Keep water jets out from under a plastic cable housing that is screwed to the flat, anodised top of a motor at about 110 °C. The housing's base is 31 × 34 mm. Inside a 0.9 mm rim it has a recess 1 mm deep, 29.2 × 32.2 mm, and the rim comes down hard on the motor. Halfway along the 31 mm, a screw pad 4.5 mm wide with a rounded end juts into the recess from each side, to 10.75 mm from the centre line. Near the rear edge a rubber grommet stands on the motor and leaves only 1.65 mm between itself and the recess wall. Two small screws do all the clamping; 30,000 a year are needed.

Two small screws cannot squeeze solid rubber evenly round a 31 × 34 mm base, so the seal is soft closed-cell EPDM foam, which also takes heat and weather. It is a flat shape, cut from sheet on a steel-rule die.

The sheet is 1.5 mm thick and the recess 1 mm deep. When the rim meets the motor, the foam is squeezed by a third, whatever the screws' torque.

The band is 1.5 mm wide and starts 0.1 mm inside the recess wall. That uses 1.6 of the 1.65 mm beside the grommet. On both 31 mm sides the band bends inward round the screw pad, so both screws stay outside the sealed area and water that runs in along them cannot get under the housing. The corners round the pads are eased by 0.6 mm.

The model, in CadQuery:

```python
"""Power outlet gasket."""

import math
import cadquery as cq

POWER = dict(l=31, w=34, foot_x=15.5, foot_y=13)
OUTLET_LIP = 0.9
FOAM_T = 1.5
FOAM_BAND = 1.5
FOAM_PLAY = 0.1
FOOT_PAD = 4.5


def feet(size):
    return [(size["foot_x"], side * size["foot_y"]) for side in (-1, 1)]


def foot_bosses(size, grow):
    """The pads on which the foot's screws clamp; they run out into the rim."""
    width = FOOT_PAD + 2 * grow
    return (
        cq.Workplane("XY")
        .pushPoints([(x, y + math.copysign(4, y)) for x, y in feet(size)])
        .slot2D(width + 8, width, 90)
        .extrude(FOAM_T)
    )


def seal_line(size, inset):
    """What lies `inset` inside the rim and the pads: the screws stay outside the seal."""
    edge = 2 * (OUTLET_LIP + inset)
    return (
        cq.Workplane("XY")
        .center(size["l"] / 2, 0)
        .rect(size["l"] - edge, size["w"] - edge)
        .extrude(FOAM_T)
        .cut(foot_bosses(size, inset))
        .edges("|Z")
        .filter(lambda e: abs(abs(e.Center().y) - size["foot_y"]) > 0.01)
        .fillet(0.6)
    )


size = POWER

result = seal_line(size, FOAM_PLAY).cut(seal_line(size, FOAM_PLAY + FOAM_BAND))
```
